In a drone's landing gear a cross bar ties each pair of splayed legs. Two shells, meeting on the plane of both axes, clamp bar to leg. This is one shell; its partner closes the other side.

- Both are aluminium tubes, 20 mm outside and 17 mm inside. The leg runs through; the bar meets it at 72°.
- From the crossing of the axes, the bar's square end is 15 mm away.
- Each tube has a 4.5 mm hole square to the joint plane: the leg's at the crossing, the bar's 30 mm from the crossing.
- A hard landing pulls the bar out of the joint with 106 N.
- Assembly is by hand, without glue or welding.
- Wet, with grit.
- 4,000 a year.

Friction alone shouldn't hold the bar, so the shell has two pegs, 4 mm across, that reach 2 mm into the tubes' holes. With the partner's pegs, 106 N is shared by two of them at the bar: about 4 MPa in shear.

The shell is 52 mm long on the leg and 46 mm along the bar, with a wall of 3.2 mm round the leg and 3 mm round the bar. Inside the branch a 1.5 mm shoulder stops the bar's end at 15 mm. The joint face stands back 0.4 mm, so the screws close on the tubes and not on plastic.

Two 3.5 mm thread-forming screws sit in the corners between leg and branch, close to both tubes. This shell has a sunk seat for one head and a 12.1 mm post for the other screw's thread, so one goes in from each side.

PA6-GF30 is stiff, doesn't rust and takes such threads. Parted at the joint face, the shell needs no slides.

The part in FreeCAD (millimetres):

```python
"""Brace tee A."""

import FreeCAD as App
import Part
from FreeCAD import Vector
from math import copysign, cos, radians, sin, tan

DRAFT = 1
DEEP_DRAFT = 0.6  # the screw's pilot hole
PILOT = {3.5: 2.8}  # for thread-forming screws
GEAR_D, GEAR_WALL, SPLAY = 20, 1.5, 18
TEE_WALL, TEE_L, TEE_BRANCH, TEE_GAP, TEE_STOP = 3.2, 52, 46, 0.4, 15
TEE_SCREW_D, TEE_SCREW_OFF, TEE_BOSS_D, TEE_BOSS, TEE_SEAT, TEE_POCKET_D, TEE_POST_D, TEE_POST = 3.5, 16, 10.5, 9, 4, 7.2, 8, 12.5
PEG_D = 4
PEG_H = 2
PEG_AT = 30

ORIGIN, Y, Z = Vector(0, 0, 0), Vector(0, 1, 0), Vector(0, 0, 1)


def outline(points, z):
    """A closed wire through the points, at height z."""
    points = [Vector(x, y, z) for x, y in points]
    return Part.makePolygon(points + points[:1])


def rectangle(x0, x1, y0, y1):
    return [(x0, y0), (x1, y0), (x1, y1), (x0, y1)]


def lean(length, angle=DRAFT):
    return length * tan(radians(angle))


def block(x0, x1, y0, y1, root, tip, draft):
    """A box between two heights. It has its size at the tip and grows toward the root by the draft."""
    g = lean(abs(tip - root), draft)
    foot = outline(rectangle(x0 - g, x1 + g, y0 - g, y1 + g), root)
    return Part.makeLoft([foot, outline(rectangle(x0, x1, y0, y1), tip)], True, True)


def boss(place, d, root, tip, draft=0):
    """A round boss, d across at its tip."""
    length, way = abs(tip - root), Z * copysign(1, tip - root)
    foot = Vector(place[0], place[1], root)
    if draft:
        return Part.makeCone(d / 2 + lean(length, draft), d / 2, length, foot, way)
    return Part.makeCylinder(d / 2, length, foot, way)


def rod(d, start, end, turn=0):
    """A cylinder along X, turned about Z."""
    return boss((0, 0), d, start, end).rotated(ORIGIN, Y, 90).rotated(ORIGIN, Z, turn)


def tee_screws(angle):
    """The two screws of a tee, in the crotches between the tube along X and the branch."""
    return [(TEE_SCREW_OFF / tan(radians(a)), TEE_SCREW_OFF) for a in (angle / 2, 90 + angle / 2)]


angle = 90 - SPLAY

d = GEAR_D + 2 * TEE_WALL
tubes = []
for turn, start, end in ((0, -TEE_L / 2, TEE_L / 2), (angle, 0, TEE_BRANCH)):
    tube = rod(d if start else d - 0.4, start - 1, end + 1)
    tube = tube.common(block(start, end, -d, d, TEE_GAP, d / 2 + 1, DRAFT))
    tubes.append(tube.rotated(ORIGIN, Z, turn))

screws = tee_screws(angle)
web = Part.Face(outline([(screws[0][0], 0), *screws, (screws[1][0], 0)], TEE_GAP)).extrude(Vector(0, 0, 3))
part = tubes[0].multiFuse([
    tubes[1],
    web,
    boss(screws[0], TEE_BOSS_D, TEE_GAP, TEE_BOSS, DRAFT),
    boss(screws[1], TEE_POST_D, TEE_GAP, TEE_POST, DRAFT),
]).removeSplitter()

part = part.cut(rod(GEAR_D, -TEE_L, TEE_L))
part = part.cut(rod(GEAR_D, TEE_STOP, TEE_BRANCH + 1, angle))
part = part.cut(rod(GEAR_D - 2 * GEAR_WALL, 0, TEE_STOP, angle))

pegs = [(0, 0), (PEG_AT * cos(radians(angle)), PEG_AT * sin(radians(angle)))]
part = part.multiFuse([boss(place, PEG_D, GEAR_D / 2 + 1, GEAR_D / 2 - PEG_H, 3) for place in pegs]).removeSplitter()

part = part.cut(boss(screws[0], TEE_SCREW_D + 0.3, 0, TEE_SEAT))
part = part.cut(boss(screws[0], TEE_POCKET_D, TEE_BOSS + 3, TEE_SEAT, DRAFT))
part = part.cut(boss(screws[1], PILOT[TEE_SCREW_D] - lean(TEE_POST, DEEP_DRAFT), 0, TEE_POST, DEEP_DRAFT))

result = part.removeSplitter()
Part.show(result)
```
